The drive of a servo motor sits in a cast box with a cast cover, and the joint between them must keep out dust and water jets to IP55. The joint face is 60 x 114 mm outside, with 1.6 mm corners. Metal lands on the cover touch the box and hold the rest of the joint 0.6 mm open; they fill up to 53.7 x 107.7 mm in the middle, so the seal has to live outside them. During assembly and repair the cover is laid open and handled with leads attached, and the seal must not drop off or wander. Expect oil mist and a warm cover. 5,000 a year.

A flat frame, 3 mm wide, fits between the lands and the outside edge. It is 60 x 114 mm with a 54 x 108 mm window, which clears the lands by 0.15 mm, and is die-cut from NBR sheet, which stands oil. A steel-rule die costs little at 5,000 a year, where a moulded seal would need its own mould.

The sheet is 0.8 mm thick. When the lands meet, the gap is 0.6 mm, so the rubber is squeezed by a quarter however hard the screws are tightened. The sheet is self-adhesive on one face and is stuck to the cover, so it stays in place while the cover lies open. The outer corners follow the castings' 1.6 mm radius, and the window's corners have 2 mm.

The part in CadQuery (millimetres):

```python
"""Cover gasket. The origin lies on the motor shaft's axis, 27 mm below the frame's middle; Y points up."""

import cadquery as cq

COVER_SHEET = 0.8
WIDTH, HEIGHT, BOX_Y = 60, 114, 27
BOX_R = 1.6
WALL = 3

thickness = COVER_SHEET

window = (
    cq.Workplane("XY", origin=(0, BOX_Y, 0))
    .rect(WIDTH - 2 * WALL, HEIGHT - 2 * WALL)
    .extrude(thickness)
    .edges("|Z")
    .fillet(2)
)

gasket = (
    cq.Workplane("XY", origin=(0, BOX_Y, 0))
    .rect(WIDTH, HEIGHT)
    .extrude(thickness)
    .edges("|Z")
    .fillet(BOX_R)
    .cut(window)
)

result = gasket
```
